Inside a robot's forearm, a small gearmotor has to be held square across the link, in line with a spindle. The link is a welded aluminium channel, 59 mm square inside, with 1.5 mm radii in the two corners at its web; the opposite side is open until a cover goes on. The gearbox is 36 mm across, with a 22 mm pilot and four M3 threads, 6 mm deep, on a 28 mm circle round the link's axis. The housing of the spindle's bearings sits in a 43 mm bore whose front face is 83 mm ahead of the gearbox's face, and the coupling between takes 0.2 mm of offset. Five cables of up to 3 mm run along the link's floor and are laid in last, with their ends already fitted. Peak torque is 4 N m; 20 a year.

Alignment decides this part. Welding can pull a plate by more than the 0.2 mm that the coupling takes, so the plate is welded in first. Its 22.04 mm pilot bore is then cut in one set-up with the bearing housing's bore, and so are the four 3.4 mm screw holes, which give an M3 screw only 0.2 mm a side. The laser therefore cuts the pilot's hole at 20 mm and leaves the screw holes out.

Boring doesn't square the rear face, which the gearbox sits on. A tilt of 0.5° there puts the shaft 23 × tan 0.5° = 0.2 mm out at the coupling, 23 mm ahead. So the face is tried with an indicator in the same set-up, and the gearbox is shimmed if it is out by more than 0.1 mm across 36 mm.

The plate is a 59 mm square of laser-cut 5052-H32, the same kind of alloy as a weldable link, with two corners cut by 1.5 mm to clear the bends. At 4 N m each screw carries 4 / 0.014 / 4 = 71 N, so strength asks little. I choose 4 mm because it gives the pilot a proper seat, and lets an M3 × 8 screw enter the gearbox by 4 of its 6 mm.

The lower corner on the open side is cut away, 29.5 mm wide and 8 mm high. Cables can be laid in there sideways, where a hole would have to be threaded. The notch stays 3.5 mm clear of the gearbox.

The model, in build123d:

```python
"""J4 gearbox plate. The origin is on the link's axis, 72 mm behind the gearbox's face; -y is forward, z is up, and the link's open side is at -x."""

import math
from collections import namedtuple
from build123d import *

J2_Z = 242  # bench to shoulder axis
UPPER_ARM = 388  # shoulder axis to elbow axis
ELBOW_OFFSET = 72  # elbow axis to forearm axis
FOREARM_X = 82  # forearm axis beside the base axis
FOREARM = 325  # elbow axis to wrist centre
J3_Z = J2_Z + UPPER_ARM
J4_Z = J3_Z + ELBOW_OFFSET
SLIP = 0.04  # on the diameter, between turned pieces
SHEET, BEND_R = 1.5, 1.5  # one gauge for base and links, and the inside of its bends
CLEARANCE = {3: 3.4, 4: 4.5, 5: 5.5, 6: 6.6}
Output = namedtuple("Output", "pilot shaft length key key_length key_from key_in_shaft key_in_hub holes centre")
NEMA23_SQUARE = 47.14
LARGE_OUTPUT = Output(38.1, 14, 30, 5, 25, 3.5, 3, 2.3, NEMA23_SQUARE / math.sqrt(2), 5)
SMALL_OUTPUT = Output(22, 10, 27, 3, 22, 3.5, 1.8, 1.4, 14, 4)
SHORT_OUTPUT = SMALL_OUTPUT._replace(length=19, key_length=8, key_from=10, centre=None)
J1_FACE_Z = 105  # bench to the face of the gearbox in the base
YOKE_L = 86
SHOULDER_X = (-182, 52)
END_WALL = 2
ARM_X = (-4, 84)
J2_YOKE_X = SHOULDER_X[1] - END_WALL
J3_YOKE_X = ARM_X[1] - END_WALL
FORE = 62
J4_FACE_Y = -72
J4_BULKHEAD = 4
J4_CABLE_WAY = 8
BELT_PITCH = 3
BELT_TEETH = 100
PULLEY_TEETH = 56
PINION_TEETH = 14
PLATE_X = 11.5
ROOM = FORE / 2 - SHEET  # half the inside of the forearm
BLOCK_Y = (-103, -44)
BLOCK_FRONT = 4
J6_FACE_Y = BLOCK_Y[0] + BLOCK_FRONT
X, Y, Z = Vector(1, 0, 0), Vector(0, 1, 0), Vector(0, 0, 1)
CUT = Mode.SUBTRACT
HANGING = (Align.CENTER, Align.CENTER, Align.MAX)


def at(x, y, z, out=Z, across=None):
    """A place whose z points out of the work: the way a screw's head faces."""
    return Location(Plane((x, y, z), x_dir=across or (Y if abs(out.X) > 0.9 else X), z_dir=out))


def polar(radius, degrees):
    return radius * math.cos(math.radians(degrees)), radius * math.sin(math.radians(degrees))


def ring(radius, count, start=45):
    return [polar(radius, start + 360 * k / count) for k in range(count)]


def moved(frame, places):
    return [frame * place for place in places]


def moved_by(places, distance):
    """The same places, each shifted along its own z."""
    return [place * Pos(0, 0, distance) for place in places]


def pitch_radius(teeth):
    return teeth * BELT_PITCH / (2 * math.pi)


def belt_centres():
    """The distance between the pulleys at which the belt is taut."""
    large, small = pitch_radius(PULLEY_TEETH), pitch_radius(PINION_TEETH)
    distance = BELT_TEETH * BELT_PITCH / 3
    for _ in range(8):
        lean = math.asin((large - small) / distance)
        distance = (BELT_TEETH * BELT_PITCH - math.pi * (large + small) - 2 * lean * (large - small)) / (2 * math.cos(lean))
    return distance


BELT_CENTRES = belt_centres()
J5_MOTOR_Y = BELT_CENTRES - FOREARM
SHOULDER, ELBOW = Location((0, 0, J2_Z)), Location((0, 0, J3_Z))
FORE_AXIS, WRIST = Location((FOREARM_X, 0, J4_Z)), Location((FOREARM_X, -FOREARM, J4_Z))
J2_YOKE, J3_YOKE = SHOULDER * Pos(J2_YOKE_X, 0, 0), ELBOW * Pos(J3_YOKE_X, 0, 0)
DRIVE = {
    "J1": at(0, 0, J1_FACE_Z),
    "J2": J2_YOKE * at(-YOKE_L, 0, 0, X),
    "J3": J3_YOKE * at(-YOKE_L, 0, 0, X),
    "J4": FORE_AXIS * at(0, J4_FACE_Y, 0, -Y, Z),
    "J5": FORE_AXIS * at(PLATE_X, J5_MOTOR_Y, 0, X),
    "J6": WRIST * at(0, J6_FACE_Y, 0, -Y, Z),
}
LARGE_HOLES, SMALL_HOLES = ([at(x, y, 0) for x, y in ring(output.holes, 4)] for output in (LARGE_OUTPUT, SMALL_OUTPUT))


def block(xs, ys, zs, mode=Mode.ADD):
    """A box between two values on each axis."""
    with Locations((sum(xs) / 2, sum(ys) / 2, sum(zs) / 2)):
        Box(*(abs(b - a) for a, b in (xs, ys, zs)), mode=mode)


def both(half):
    return -half, half


def holes(places, d, depth):
    with Locations(*places):
        Cylinder(d / 2, depth, align=HANGING, mode=CUT)


def octagon(us, vs, low, high):
    """A rectangle whose two low and two high corners are cut at 45 degrees."""
    (u0, u1), (v0, v1) = us, vs
    points = [(u0 + low, v0), (u1 - low, v0), (u1, v0 + low), (u1, v1 - high), (u1 - high, v1), (u0 + high, v1), (u0, v1 - high), (u0, v0 + low)]
    return list(dict.fromkeys(points))


def bulkhead(y, play=0):
    """The section inside the forearm's channel; its corners clear the bends."""
    with BuildSketch(Plane.ZX.offset(y)) as section:
        Polygon(*octagon(both(ROOM - play), both(ROOM - play), 0, BEND_R), align=None)
    return section.sketch


J4_IN_FOREARM = FORE_AXIS.inverse() * DRIVE["J4"]
J4_GEARBOX_FACE = J4_IN_FOREARM * at(0, 0, 0, -Z)
J4_PILOT = SHORT_OUTPUT.pilot + SLIP
J4_GEARBOX_HOLES = moved(J4_IN_FOREARM, moved_by(SMALL_HOLES, J4_BULKHEAD))

with BuildPart() as plate:  # its round holes are finished after welding, in line with the bearing housing's bore
    extrude(bulkhead(J4_FACE_Y), -J4_BULKHEAD)
    block((-ROOM, 0), (J4_FACE_Y - J4_BULKHEAD, J4_FACE_Y), (-ROOM, J4_CABLE_WAY - ROOM), CUT)  # the cables are laid in from the cover's side
    holes([J4_GEARBOX_FACE], J4_PILOT, J4_BULKHEAD)
    holes(J4_GEARBOX_HOLES, CLEARANCE[3], J4_BULKHEAD)

result = plate.part
```
